A grapple's two shells hang from pivots 430 mm apart, and the front plate of the body ties these pivots to the deck above. With the datum midway between the pivots, the deck's underside is 187 mm up and 340 mm long, and a floor plate 360 mm long lies 40 mm down. Each pivot has a 65 mm boss through the plate. A tube on each shell sweeps round its pivot, coming as near as 52 mm. The cylinder can force the pivots apart with 85 kN on this plate, and a blade can be pushed sideways by 10 kN, up to 525 mm below the pivots. Fitters need to reach hoses inside, through an opening closed by a 290 × 183 mm cover with M10 screws at ±115 mm, 36 and 128 mm up. Rubble and rain; 300 a year.

I cut the plate from 12 mm S355 by laser, so that bosses, deck and floor can be welded to it and the cover's M10 threads can be tapped straight into it.

The pull between the pivots runs low in the plate, under the hand hole. That strip is 48 mm deep. Taking all 85 kN over 48 × 12 mm, it sees 148 MPa in direct tension, against 355 MPa yield. The hole is 190 × 134 mm with 25 mm corners, and 45 mm of plate remains above it.

Round each boss the plate closes in an eye of 45 mm radius. It leaves 12 mm of steel round the boss hole and 7 mm to the sweeping tube. A larger eye would soon touch the tube. Hollows of 30 mm radius lead from the eyes into the lower edge without a notch.

The sideways push bends the plate out of its plane. That is its weak direction, and the case to test on the welded body.

The part in CadQuery (millimetres):

```python
"""Body side, drawn lying flat: the origin is midway between the pivots, x runs along them, y is up and z goes through the thickness."""

import math
import cadquery as cq

PIVOT_X = 215  # each shell pivot, from the middle


def polar(radius, angle, about=(0, 0)):
    return about[0] + radius * math.cos(math.radians(angle)), about[1] + radius * math.sin(math.radians(angle))


def pattern(x, y):
    return [(-x, -y), (x, -y), (x, y), (-x, y)]


M10 = (10, 1.5, 8.5)
SADDLE_PLAY = 0.2
BODY_T = 12
BODY_TOP_X = 166
BODY_H = 187
BODY_LOW = 40
BODY_R, BODY_BLEND = 45, 30  # radii of the closed eye round each boss, and of the hollow beside it
BODY_WINDOW, BODY_WINDOW_Z = (190, 134, 25), 75  # hand hole behind the cover
BOSS_D = 65
BODY_SCREWS = [(x, 82 + z) for x, z in pattern(115, 46)]

blend_z = BODY_LOW + BODY_BLEND
blend_x = PIVOT_X - math.sqrt((BODY_R + BODY_BLEND) ** 2 - blend_z**2)

# ends of the right eye's arc: where it meets the hollow, and where the sloping flank leaves it
low_angle = math.degrees(math.atan2(-blend_z, blend_x - PIVOT_X))
corner_dx = BODY_TOP_X - PIVOT_X
flank_angle = math.degrees(math.atan2(BODY_H, corner_dx) - math.acos(BODY_R / math.hypot(corner_dx, BODY_H)))
low_x, low_y = polar(BODY_R, low_angle, (PIVOT_X, 0))
flank_x, flank_y = polar(BODY_R, flank_angle, (PIVOT_X, 0))

window_x, window_y, window_r = BODY_WINDOW
window = (
    cq.Workplane("XY", origin=(0, BODY_WINDOW_Z, 0))
    .rect(window_x, window_y)
    .extrude(BODY_T)
    .edges("|Z")
    .fillet(window_r)
)

result = (
    cq.Workplane("XY")
    .moveTo(-blend_x, -BODY_LOW)
    .lineTo(blend_x, -BODY_LOW)
    .tangentArcPoint((low_x, low_y), relative=False)
    .threePointArc((PIVOT_X + BODY_R, 0), (flank_x, flank_y))
    .lineTo(BODY_TOP_X, BODY_H)
    .lineTo(-BODY_TOP_X, BODY_H)
    .lineTo(-flank_x, flank_y)
    .threePointArc((-PIVOT_X - BODY_R, 0), (-low_x, low_y))
    .tangentArcPoint((-blend_x, -BODY_LOW), relative=False)
    .close()
    .extrude(BODY_T)
    .pushPoints([(-PIVOT_X, 0), (PIVOT_X, 0)])
    .circle(BOSS_D / 2 + SADDLE_PLAY)
    .cutBlind(BODY_T)
    .pushPoints(BODY_SCREWS)
    .circle(M10[0] / 2)
    .cutBlind(BODY_T)
    .cut(window)
)
```
